Everything at one end of a pliers handle turns on this pin. It goes in from the back, and an M4 screw, 7 mm long under its head, closes it from the front. The screw's thread stops 1.05 mm short of its head. Measured from the back wall's outer face, it carries that wall (0 to 1 mm), the jaw's tang (4.9 to 11.1), the front wall (12.3 to 13.3) and a locking blade (15.1 to 17.3). The screw's head bears on a washer at 18.1 mm and must be able to tighten the whole stack, which has 0.1 mm of float. The bores in walls and blade are 5.56 mm, and the blade's lock depends on a close fit. A hard squeeze puts 3,000 N on it through the tang. It is used wet and lightly oiled, adjusted with a T10 key, and fitted twice in each of 50,000 tools a year.

The fit and the load ask for a hard, round pin, so it is 420 stainless, cold headed, tapped, hardened and ground to 5.52 mm. That leaves 0.04 mm of play.

It is 17.85 mm long under the head, 0.25 mm short of the screw's head. This exceeds the 0.1 mm float, so the screw's head clamps the stack before it could bottom on the barrel, and it sets the drag. But that needs a plain mouth: in a thread that ran right to the end, the screw's plain shank would jam, with its head still 0.8 mm from the washer. So the mouth is bored 4.2 mm wide and 1.2 mm deep: up to 0.9 mm of the plain shank enters it, and about 5.5 mm of thread still engages.

The thread ends 8.5 mm from the front end and leaves a wall of 0.76 mm, or 0.66 mm at the bored mouth. The squeeze bends the pin between the two walls. Where the thread's bore begins, the moment is about 5,600 N·mm on a section modulus of 11.9 mm³, or 470 MPa, which hardened 420 can carry.

The head is 9 mm across and 1.8 mm high, with a T10 recess so that it can be held while the screw is turned.

CAD program (OpenSCAD, mm):

```openscad
// Pivot barrel. z = 0 is the back wall's outer face, and the front lies toward -z.

$fn = 96;

SHEET = 1;
TOOL_T = 2;
SHIM_T = 0.2;
TIP_ROOM = 2.5;
BLADE_T = 2.2;
WASHER_T = 0.8;
INSIDE = 4 * (TOOL_T + SHIM_T) + TIP_ROOM;
Z_IN = INSIDE / 2;
Z_WALL = Z_IN + SHEET;
Z_BLADE = Z_WALL + SHEET + WASHER_T;
Z_CAP = Z_BLADE + BLADE_T + WASHER_T;
PIVOT_BORE = 7 / 32 * 25.4;
FIT = 0.04;
SET_GAP = 0.25;
// head diameter, head height, edge chamfer, shank diameter, length
CAP = [12.4, 2.2, 1.6, 4, 7];
PIVOT_BARREL = [9, 1.8, 0.6, PIVOT_BORE - FIT, Z_WALL + Z_CAP - SET_GAP];
MOUTH_D = 4.2;  // clears the plain shank under the screw's head
MOUTH_DEPTH = 1.2;
TAP_DRILL = [[2.5, 2.05], [3, 2.5], [4, 3.3]];
TIP_CHAMFER = 0.15;
T10 = 2.8;
RECESS_DEPTH = 1.3;
eps = 0.01;

module six_lobe(size) {
    points = [for (k = [0:11])
        let (r = size * (k % 2 == 1 ? 0.33 : 0.62), a = 30 * k)
        [r * cos(a), r * sin(a)]];
    // round the lobe tips, then the valleys between them
    offset(r = -size * 0.15) offset(delta = size * 0.15)
        offset(r = size * 0.09) offset(delta = -size * 0.09)
            polygon(points);
}

module screw_profile(head_d, head_h, edge, d, length) {
    polygon([
        [0, head_h], [head_d / 2 - edge, head_h], [head_d / 2, head_h - edge], [head_d / 2, 0], [d / 2, 0],
        [d / 2, TIP_CHAMFER - length], [d / 2 - TIP_CHAMFER, -length], [0, -length]
    ]);
}

// A six-lobe screw; the head bears on z = 0.
module screw(sizes, recess = T10) {
    difference() {
        rotate_extrude()
            screw_profile(sizes[0], sizes[1], sizes[2], sizes[3], sizes[4]);
        translate([0, 0, sizes[1] - RECESS_DEPTH])
            linear_extrude(RECESS_DEPTH + eps)
                six_lobe(recess);
    }
}

// Thread depth, tap drill and its depth, for the screw that closes a barrel.
module barrel_bore(mate) {
    thread = mate[4] + 1.5;
    drill = lookup(mate[3], TAP_DRILL);
    depth = mate[4] + 3.5;
    rotate_extrude()
        polygon([
            [0, -eps], [MOUTH_D / 2, -eps], [MOUTH_D / 2, MOUTH_DEPTH], [mate[3] / 2, MOUTH_DEPTH],
            [mate[3] / 2, thread], [drill / 2, thread], [drill / 2, depth], [0, depth + 0.3 * drill]
        ]);
}

difference() {
    screw(PIVOT_BARREL);
    translate([0, 0, -PIVOT_BARREL[4]])
        barrel_bore(CAP);
}
```
